This is the rear end piece of a small 48 V servo motor; 600 a year. It carries the shaft's rear bearing and the brake.

Take the housing's rear face as zero, positive to the rear.

- Housing: outside 112 mm, bore 85.05 mm. Four M6 tie screws on a 98 mm circle clamp everything to the reducer in front.
- Bearing: 35 mm outside, 10 mm wide, its front face at -3 mm. It must be free to slide, since the front bearing locates the shaft. A wave spring behind it works at 2 mm height.
- Shaft: 17 mm through the bearing, thinner beyond.
- Brake: its face sits at +14 mm. It is 87 mm across, centres on a 30 mm bore 6 mm deep, and is held by three M4 screws on a 72 mm circle. It brakes with 2.5 N m.

The rotor's air gap is only 0.6 mm. Indoor use, with motor heat to be carried away.

Everything here has to run true to one axis, because the air gap is 0.6 mm. So the part is turned from 6061 aluminium, with the 85 mm spigot and the bearing seat cut in the same set-up. Aluminium also carries heat out of the housing and is light.

The spigot enters the housing by 3 mm. The seat measures 35.02 mm, a sliding fit for the 35 mm ring, and is 12 mm deep: 10 for the bearing and 2 for the spring. Behind it a 5 mm web with a 22 mm hole backs the spring and clears the shaft.

The flange is 14 mm thick, which puts the brake where the shaft expects it. A second spigot, 29.96 mm across and 3 mm long, centres the brake. Three M4 threads run right through. Four 6.6 mm holes take the tie screws, whose 10 mm heads just clear the brake's edge.

The part in build123d (millimetres):

```python
"""Motor shield. Its outer spigot centres the brake. z runs to the rear from the housing's front face; the housing's rear face, the brief's zero, lies at z = 66."""

import math
from build123d import *

CLEAR = {3: 3.4, 4: 4.5, 5: 5.5, 6: 6.6, 8: 9, 10: 11}  # clearance holes, ISO 273 medium
LEAD_IN = 0.5  # chamfer on bores, spigots and shaft ends
SPIGOT_PLAY = 0.04
MOTOR_D = 112
MOTOR_L = 66
MOTOR_PCD = 98
SPIGOT_L = 3
SHIELD_T = 14
STATOR_D = 85
BALL_D = 35
BALL_T = 10
BALL_PLAY = 0.02
WAVE_FITTED = 2
BRAKE_PCD = 72
BRAKE_PILOT = 30
SHIELD_HOLE = 22
BRAKE_Z = MOTOR_L + SHIELD_T


def polar(r, angle):
    return r * math.cos(math.radians(angle)), r * math.sin(math.radians(angle))


def circle_of(d, count, start=0):
    return [polar(d / 2, start + 360 * k / count) for k in range(count)]


def shape(points, r=0):
    """A sketch of the polygon, its corners rounded by r."""
    with BuildSketch() as sketch:
        with BuildLine():
            Polyline(*points, close=True)
        make_face()
        if r:
            fillet(sketch.vertices(), r)
    face = sketch.sketch.face()
    return Sketch([face if face.normal_at().Z > 0 else -face])


def discs(points, d):
    return Sketch([Pos(*point) * Face(Wire.make_circle(d / 2)) for point in points])


def level(z):
    return Plane.XY.offset(z)


def turned(*corners):
    """The half section of a round piece about z, from corners (diameter, z) or (diameter, z, chamfer)."""
    points, spots = [], [Vector(c[0] / 2, c[1]) for c in corners]
    for k, corner in enumerate(corners):
        ways = [(spots[(k + step) % len(spots)] - spots[k]).normalized() for step in (-1, 1)]
        points += [spots[k] + way * corner[2] for way in ways] if len(corner) > 2 else [spots[k]]
    return Plane.XZ * shape(points)


mouth, seat, spigot = MOTOR_L - SPIGOT_L, BALL_D + BALL_PLAY, BRAKE_PILOT - SPIGOT_PLAY
floor = mouth + BALL_T + WAVE_FITTED
with BuildPart() as shield:
    revolve(turned((seat, mouth, LEAD_IN), (STATOR_D, mouth, LEAD_IN), (STATOR_D, MOTOR_L), (MOTOR_D, MOTOR_L, LEAD_IN), (MOTOR_D, BRAKE_Z, LEAD_IN),
                   (spigot, BRAKE_Z), (spigot, BRAKE_Z + SPIGOT_L, LEAD_IN), (SHIELD_HOLE, BRAKE_Z + SPIGOT_L, LEAD_IN), (SHIELD_HOLE, floor), (seat, floor)))
    extrude(level(MOTOR_L) * discs(circle_of(MOTOR_PCD, 4, 45), CLEAR[6]), SHIELD_T, mode=Mode.SUBTRACT)
    extrude(level(mouth) * discs(circle_of(BRAKE_PCD, 3, 60), 4), BRAKE_Z - mouth, mode=Mode.SUBTRACT)

result = shield.part
```
